- Floor of a 36 kg enclosed pipetting workstation; it locates everything on the deck. Datum: centre of the top face, x right, y rear, mm.
- Two columns at x ±222.5: M6 threads in their feet at y 132 and 178, 4 mm dowels at y 145 and 165. Corner brackets: M4 at (±222.5, 103).
- Four nest feet, 126 x 82, corners R6, at (0, -27), (135, -27), (±83.5, 73): M3 on 114 x 70.
- Two tip stands at (-135, -27), (37, -120): M3 on 80 x 73, 25 N down.
- Tub floors: 114 x 69 at (-119, -127), 69 x 69 at (172, -127).
- Stripper post at (-206.5, -122): M5 thread in its foot, 3 mm dowels 5.4 before and behind.
- Sensor tower: M3 threads at (-225, 69) and (-225, 85). Switch: M3 at (204, 139) and (204, 165).
- A hood, 500 x 430 outside, lands on the edge.
- Four rubber feet, 20 across, 5 high.
- Reagent splashes. 60 a year.

The plate has to hold many positions to one another, so I mill it from a single piece of 6061, 500 x 430 x 14, and powder-coat it. Threads, reamed holes and the seats of columns and stripper post are masked for that: a coat of 0.06 to 0.1 would keep the dowels out.

Fourteen is enough to sink the M6 heads 7 deep from below and leave 7 under the columns. Columns and stripper post stand on dowels pressed into reamed holes; the screws only clamp.

Nest feet drop into recesses 2 deep with 0.2 play a side. The tubs sit 1 deep, so they can be lifted out but don't slide.

Solid, the plate would weigh 50 x 43 x 1.4 x 2.7 g = 8.1 kg. Pockets 9.5 deep in the underside bring it to about 6. They keep clear of the screw holes, so every thread keeps its full depth. Under a nest recess 14 - 9.5 - 2 = 2.5 remains. Pocket corners of R8 allow a stout cutter.

The rubber feet sit in recesses 4 deep, which keeps the plate 1 above the bench.

The part in CadQuery (millimetres):

```python
"""Base plate. The origin is the centre of its underside, 14 below the brief's datum; z points up."""

import cadquery as cq

WIDTH = 500
DEPTH = 430
BASE_T, DECK = 14, 15  # base plate, and the height of its top
FOOT_D, FOOT_H, FOOT_X, FOOT_YS = 20, 5, 225, (-190, 198)  # rubber feet
POCKET_DEPTH, POCKET_R = 9.5, 8  # pockets under the base
BRACKET_X = 198
COLUMN_X = 222.5
COLUMN_FRONT = 115
COLUMN_SCREW_YS = (132, 178)
COLUMN_PIN_YS = (145, 165)
GUSSET_SCREW = 12
ROWS = (-127, -27, 73)
OUTER_X, FRONT_STAND_Y = 135, -120
NESTS = ((0, ROWS[1]), (OUTER_X, ROWS[1]), (-83.5, ROWS[2]), (83.5, ROWS[2]))
STANDS = ((-OUTER_X, ROWS[1]), (37, FRONT_STAND_Y))
TUBS = ((-119, ROWS[0], 140), (172, ROWS[0], 95))  # x, y, length of the rim
TUB_W = 95
TUB_RIM = 5
TUB_TAPER = 8
TUB_SUNK = 1
TILE = (126, 82)
TILE_SUNK = 2
TILE_R = 6
TILE_SCREWS = (114, 70)
STAND_SCREWS = (80, 73)
STRIPPER_Y = -122
STRIPPER_X = -210
STRIPPER_W = 7
STRIPPER_PIN_D, STRIPPER_PIN_L, STRIPPER_PIN_Y = 3, 10, 5.4  # a dowel on each side of the post's screw
TOWER_AT = (-225, 77)
TOWER_SCREWS = 16
REED_CASE = (12, 34, 11)
REED_SCREWS = 26
REED_AT = (BRACKET_X + REED_CASE[0] / 2, 152)  # middle of the hood's switch; with the hood shut, its magnet hangs 2 above it
PITCH = {2.5: 0.45, 3: 0.5, 4: 0.7, 5: 0.8, 6: 1}
CLEARANCE = {2.5: 2.9, 3: 3.4, 4: 4.5, 5: 5.5, 6: 6.6}
DOWEL_D = 4
DOWEL_L = 12
LEAD_IN = 0.3
TIGHT = -0.02
SIDES = (-1, 1)


def tapped(body, size, points, top, depth):
    """Cuts blind tapped holes down from the height top."""
    return (
        body.copyWorkplane(cq.Workplane("XY", origin=(0, 0, top)))
        .pushPoints(points)
        .hole(size, depth)
        .pushPoints(points)
        .hole(size - PITCH[size], depth + 2 * PITCH[size])
    )


def reamed(body, size, points, top, depth):
    """Cuts blind reamed holes with a lead-in down from the height top."""
    return (
        body.copyWorkplane(cq.Workplane("XY", origin=(0, 0, top)))
        .pushPoints(points)
        .cskHole(size, round(size + 2 * LEAD_IN, 1), 90, depth)
        .pushPoints(points)
        .hole(round(size - 0.2, 1), depth + 0.5)
    )


def rounded_block(at, z, length, width, radius, height):
    """A block with rounded upright edges, standing on the height z."""
    return cq.Workplane("XY", origin=(*at, z)).rect(length, width).extrude(height).edges("|Z").fillet(radius)


def grid(size, middle=(0, 0)):
    return [(middle[0] + i * size[0] / 2, middle[1] + j * size[1] / 2) for i in SIDES for j in SIDES]


TILE_RECESS = (TILE[0] + 0.4, TILE[1] + 0.4, TILE_R + 0.2)
BASE_RECESSES = [(at, TILE_RECESS, TILE_SUNK) for at in NESTS] + [
    ((x, y), (length - 2 * (TUB_RIM + TUB_TAPER) + 1, TUB_W - 2 * (TUB_RIM + TUB_TAPER) + 1, TILE_R + 0.2), TUB_SUNK) for x, y, length in TUBS]
BASE_POCKETS = [(at, (96, 56)) for at in NESTS + STANDS] + [((x, y), (length - 26, 72)) for x, y, length in TUBS] + [((0, 165), (370, 72))]
BASE_BOLTS = {6: ([(s * COLUMN_X, y) for s in SIDES for y in COLUMN_SCREW_YS], 11, 7),  # screw: places, counterbore, its depth
              5: ([(STRIPPER_X + STRIPPER_W / 2, STRIPPER_Y)], 9.5, 6),
              3: ([(TOWER_AT[0], TOWER_AT[1] + s * TOWER_SCREWS / 2) for s in SIDES], 6.4, 5)}
FEET = [(s * FOOT_X, y) for s in SIDES for y in FOOT_YS]
FOOT_SUNK = FOOT_H - (DECK - BASE_T)
COLUMN_PINS = [(s * COLUMN_X, y) for s in SIDES for y in COLUMN_PIN_YS]
STRIPPER_PINS = [(STRIPPER_X + STRIPPER_W / 2, STRIPPER_Y + s * STRIPPER_PIN_Y) for s in SIDES]
REED_HOLES = [(REED_AT[0], REED_AT[1] + s * REED_SCREWS / 2) for s in SIDES]
TILE_HOLES = [p for at in NESTS for p in grid(TILE_SCREWS, at)]
STAND_HOLES = [p for at in STANDS for p in grid(STAND_SCREWS, at)]
BASE_GUSSET_HOLES = [(s * COLUMN_X, COLUMN_FRONT - GUSSET_SCREW) for s in SIDES]

base = rounded_block((0, 0), 0, WIDTH, DEPTH, 3, BASE_T)
for at, size, depth in BASE_RECESSES:
    base = base.cut(rounded_block(at, BASE_T - depth, *size, depth))
for at, size in BASE_POCKETS:
    base = base.cut(rounded_block(at, 0, *size, POCKET_R, POCKET_DEPTH))

underside = cq.Workplane("XY")
base = base.copyWorkplane(underside).pushPoints(FEET).circle(FOOT_D / 2 + 0.5).cutBlind(FOOT_SUNK)
for size, (places, head, sunk) in BASE_BOLTS.items():
    base = (
        base.copyWorkplane(underside)
        .pushPoints(places)
        .circle(CLEARANCE[size] / 2)
        .cutBlind(BASE_T)
        .pushPoints(places)
        .circle(head / 2)
        .cutBlind(sunk)
    )

base = tapped(base, 3, TILE_HOLES, BASE_T - TILE_SUNK, 7)
base = tapped(base, 3, STAND_HOLES + REED_HOLES, BASE_T, 7.5)
base = reamed(base, DOWEL_D + TIGHT, COLUMN_PINS, BASE_T, DOWEL_L / 2)
base = reamed(base, STRIPPER_PIN_D + TIGHT, STRIPPER_PINS, BASE_T, STRIPPER_PIN_L / 2)
base = tapped(base, 4, BASE_GUSSET_HOLES, BASE_T, 8.5)

result = base
```
